In a linear slide this part holds the screw's fixed bearings and carries the motor's plate, under 2,100 N along x; 1,000 a year, indoors. From its motor end and the screw's axis: the bed lies at z −18, with M4 threads at x 22 and 40 and 4 mm dowels, 8 high, at x 31, all at y ±28; bearings 28 in diameter fill x 51 to 67, held by a cap with M3 screws 24 by 26 apart; a 30 mm coupling and a lock nut fill x 10.5 to 48 and need tools from above; the motor plate has a 50 mm bore and M4 screws at y ±29.5, z 10; 14 mm bumpers on M3 screws sit at x 57, y ±28, z 1, and in a crash the pair takes 15 J in 7.5 mm of crush; a cover rests at z 27 on M3 screws at x 7, y ±16.5, with 5 mm ribs 6 deep at y ±26.5.

Motor and screw must share one axis, so the bearing bore and the motor plate's pilot belong to the same block of 6061-T6, both cut from the finished foot. The pilot is 49.96 mm across and 4 mm long.

The bearings enter a 28 mm H7 bore from the front and stop on a shoulder open to 24 mm. A window 33 mm wide, from x 14 to 48, lets a key reach the screws in the coupling and the lock nut.

The feet are 8 mm thick under their M4 heads. One dowel has a round hole and the other a slot across the slide, so both take thrust but a small error in their spacing doesn't bind. If they carried all 2,100 N alone, each would see 1,050 / 12.6 = 84 MPa. The lugs for the bumpers end at x 57. A crash of 15 J over 7.5 mm means 2,000 N on average and about 4,000 N at the end, if the force climbs evenly. The dowels alone would then see 2,000 / 12.6 = 159 MPa each, still under the 240 MPa or so that shears a soft steel pin. The rear wall, 14 mm thick, rises to the cover and has 7 mm slots for its ribs.

CAD program (FreeCAD, mm):

```python
"""Bearing housing. Motor bracket and fixed bearing housing in one piece."""

import math
import FreeCAD as App
import Part
from FreeCAD import Vector

AXIS_Z = 37  # screw and motor above the floor
SEAT_Z = 19  # rails and housings stand here
LEAD_IN = 0.5
PITCH = {2: 0.4, 3: 0.5, 4: 0.7, 5: 0.8, 6: 1}
TAP_DRILL = {2: 1.6, 3: 2.5, 4: 3.3, 5: 4.2, 6: 5}
CLEAR = {2: 2.2, 3: 3.4, 4: 4.5, 5: 5.5}
COUNTERBORE = {2: 4.4, 3: 6.4, 4: 8, 5: 9.5}
RUN_ON = 2.5  # pitches of drilled hole under a blind thread
DOWEL_D, DOWEL_L = 4, 14  # ISO 2338
DOWEL_DEEP, DOWEL_FIT, DOWEL_SLOT = 6, 0.02, 5  # pressed into the base; a hole and a slot take them in each housing
DOWEL_ROOM = DOWEL_L - DOWEL_DEEP + 0.5
REAM_STOCK, REAM_RUN_ON, REAM_LEAD = 0.2, 0.6, 0.3
MOTOR_PLATE_T = 9
PLATE_TOP = 67
REAR_SCREW_Y = 29.5
REAR_SCREW_Z = 47
BASE_X = MOTOR_PLATE_T
COVER_T = 3
COVER_RIB_Y = 26.5
RIB_SLOT_W = 7
COVER_SCREW_X, COVER_SCREW_Y, COVER_SCREW_DEEP = (16, 690), 16.5, 8
SHOULDER_X = 79
BEARING_D, BEARING_W = 28, 8
SPACER_L = 3
BEARING_X = SHOULDER_X - SPACER_L - 2 * BEARING_W
CAP_SPIGOT = 2
CAP_SCREW_PITCH = (24, 26)
CAP_SCREW_DEEP = 7.5
CAP_GAP = 0.5
DROP = SEAT_Z - AXIS_Z
HOUSING_TOP = PLATE_TOP - COVER_T - AXIS_Z  # carries the cover
HOUSING_Y = 35
REAR_WALL, WINDOW_END, LUG_END = 14, 48, 57
HOUSING_L = BEARING_X + 2 * BEARING_W + CAP_SPIGOT - CAP_GAP - BASE_X
NECK_Y, NECK_TOP, WINDOW_Y, POCKET_R = 20.5, 19, 16.5, 5.5
FOOT_TOP, LUG_TOP, FOOT_T = -5, 8, 8
FOOT_Y, FOOT_SCREW_X, FOOT_PIN_X = 28, (22, 40), 31
PILOT_L, PILOT_PLAY, COUPLING_ROOM, ABUTMENT_D = 4, 0.04, 32, 24
REAR_BUMPER = (28, 1)  # meets the carriage's rear face
SPIGOT_D = 50
SIDES = (-1, 1)
X, Z = Vector(1, 0, 0), Vector(0, 0, 1)


def profile(points):
    """A face through points."""
    return Part.Face(Part.makePolygon([*points, points[0]]))


def pocket(x0, x1, y0, y1, z0, z1):
    """A block with its upright edges rounded."""
    block = Part.makeBox(x1 - x0, y1 - y0, z1 - z0, Vector(x0, y0, z0))
    return block.makeFillet(POCKET_R, [e for e in block.Edges if e.BoundBox.ZLength > 1])


def facing(shape, point, way):
    """A shape moved to point, with its z along way."""
    return shape.transformed(App.Placement(point, App.Rotation(Z, way)).toMatrix())


def point_of(diameter):
    """Length of a 118 degree drill's point."""
    return diameter / 2 / math.tan(math.radians(59))


def turned(half):
    """A solid of revolution about z from its half section (r, z)."""
    return profile([Vector(r, 0, z) for r, z in half]).revolve(Vector(0, 0, 0), Z, 360)


def tapped(thread, deep):
    """A blind tapped hole, down from z = 0, with the drilled hole under it."""
    r, core, end = thread / 2, TAP_DRILL[thread] / 2, deep + RUN_ON * PITCH[thread]
    return turned([(0, 0), (0, -end - point_of(2 * core)), (core, -end), (core, -deep), (r, -deep), (r, 0)])


def reamed(diameter, deep):
    """A blind reamed hole with a lead-in, down from z = 0."""
    r, core, end, lead = diameter / 2, (round(diameter) - REAM_STOCK) / 2, deep + REAM_RUN_ON, REAM_LEAD
    return turned([(0, 0), (0, -end - point_of(2 * core)), (core, -end), (core, -deep), (r, -deep), (r, -lead), (r + lead, 0)])


def bored(diameter, deep):
    """A flat-bottomed bore with a lead-in, down from z = 0."""
    r = diameter / 2
    return turned([(0, 0), (0, -deep), (r, -deep), (r, -LEAD_IN), (r + LEAD_IN, 0)])


def dowel_slot():
    """The second dowel's slot, with a lead-in, down from z = 0; drawn along x, but turned to lie along the part's y."""
    r = (DOWEL_D + DOWEL_FIT) / 2
    reach = DOWEL_SLOT / 2 - r
    half = [(0, 0), (0, -DOWEL_ROOM), (r, -DOWEL_ROOM), (r, -REAM_LEAD), (r + REAM_LEAD, 0)]
    pieces = []
    for s in SIDES:  # a round end and half of the straight middle
        section = profile([Vector(s * reach, -s * u, v) for u, v in half])
        pieces.append(section.revolve(Vector(s * reach, 0, 0), Z, 180))
        pieces.append(section.extrude(Vector(-2 * s * reach, 0, 0)))
    return pieces[0].multiFuse(pieces[1:]).removeSplitter()


REAR_SCREWS = [(s * REAR_SCREW_Y, REAR_SCREW_Z) for s in SIDES]
REAR_BUMPERS = [(s * REAR_BUMPER[0], REAR_BUMPER[1]) for s in SIDES]
CAP_BOLTS = [(i * CAP_SCREW_PITCH[0] / 2, j * CAP_SCREW_PITCH[1] / 2) for i, j in ((1, 1), (-1, 1), (-1, -1), (1, -1))]

out = HOUSING_Y + 2 * POCKET_R

# whole block
housing = Part.makeBox(HOUSING_L, 2 * HOUSING_Y, HOUSING_TOP - DROP, Vector(0, -HOUSING_Y, DROP))
housing = housing.cut(Part.makeBox(HOUSING_L, 2 * out, HOUSING_TOP, Vector(REAR_WALL, -out, NECK_TOP)))
for s in SIDES:  # slots for the cover's ribs
    corner = Vector(0, s * COVER_RIB_Y - RIB_SLOT_W / 2, NECK_TOP)
    housing = housing.cut(Part.makeBox(REAR_WALL, RIB_SLOT_W, HOUSING_TOP, corner))
for end, floor in ((HOUSING_L + 2 * POCKET_R, LUG_TOP), (WINDOW_END, FOOT_TOP)):  # steps beside the neck
    for s in SIDES:
        housing = housing.cut(pocket(REAR_WALL, end, *sorted((s * NECK_Y, s * out)), floor, NECK_TOP))
for s in SIDES:  # seats of the bumpers
    corner = Vector(LUG_END, min(s * NECK_Y, s * out), -HOUSING_TOP)
    housing = housing.cut(Part.makeBox(HOUSING_L, out - NECK_Y, 2 * HOUSING_TOP, corner))
# window over the coupling and the lock nut
housing = housing.cut(pocket(REAR_WALL, WINDOW_END, -WINDOW_Y, WINDOW_Y, -HOUSING_TOP, HOUSING_TOP))
housing = housing.removeSplitter()

# centres the motor plate
pilot = Part.makeCylinder((SPIGOT_D - PILOT_PLAY) / 2, PILOT_L, Vector(-PILOT_L, 0, 0), X)
pilot = pilot.makeChamfer(LEAD_IN, [e for e in pilot.Edges if e.CenterOfMass.x < -PILOT_L + 0.01])
pilot = pilot.common(Part.makeBox(PILOT_L, 2 * HOUSING_Y, HOUSING_TOP - DROP, Vector(-PILOT_L, -HOUSING_Y, DROP)))
housing = housing.fuse(pilot).removeSplitter()

holes = [Part.makeCylinder(COUPLING_ROOM / 2, PILOT_L + REAR_WALL + POCKET_R, Vector(-PILOT_L, 0, 0), X)]
# H7, for the bearings
holes.append(facing(bored(BEARING_D, HOUSING_L + BASE_X - BEARING_X), Vector(HOUSING_L, 0, 0), X))
holes.append(Part.makeCylinder(ABUTMENT_D / 2, HOUSING_L - WINDOW_END + POCKET_R, Vector(WINDOW_END - POCKET_R, 0, 0), X))
for y, z in CAP_BOLTS:
    holes.append(facing(tapped(3, CAP_SCREW_DEEP), Vector(HOUSING_L, y, z), X))
for y, z in REAR_BUMPERS:
    holes.append(Part.makeCylinder(3 / 2, LUG_END - WINDOW_END + 1, Vector(WINDOW_END - 1, y, z), X))
for y, z in REAR_SCREWS:
    holes.append(Part.makeCylinder(4 / 2, REAR_WALL + 1, Vector(0, y, z - AXIS_Z), X))
for s in SIDES:
    holes.append(facing(tapped(3, COVER_SCREW_DEEP), Vector(COVER_SCREW_X[0] - BASE_X, s * COVER_SCREW_Y, HOUSING_TOP), Z))
for x in FOOT_SCREW_X:
    for s in SIDES:
        holes.append(Part.makeCylinder(CLEAR[4] / 2, FOOT_TOP - DROP, Vector(x, s * FOOT_Y, DROP)))
        holes.append(Part.makeCylinder(COUNTERBORE[4] / 2, FOOT_TOP - DROP - FOOT_T, Vector(x, s * FOOT_Y, DROP + FOOT_T)))
holes.append(facing(reamed(DOWEL_D + DOWEL_FIT, DOWEL_ROOM), Vector(FOOT_PIN_X, -FOOT_Y, DROP), -Z))
turn = App.Rotation(Vector(1, 1, 0), 180)  # x to y, and z down
holes.append(dowel_slot().transformed(App.Placement(Vector(FOOT_PIN_X, FOOT_Y, DROP), turn).toMatrix()))
for hole in holes:
    housing = housing.cut(hole)

result = housing.removeSplitter()
Part.show(result)
```
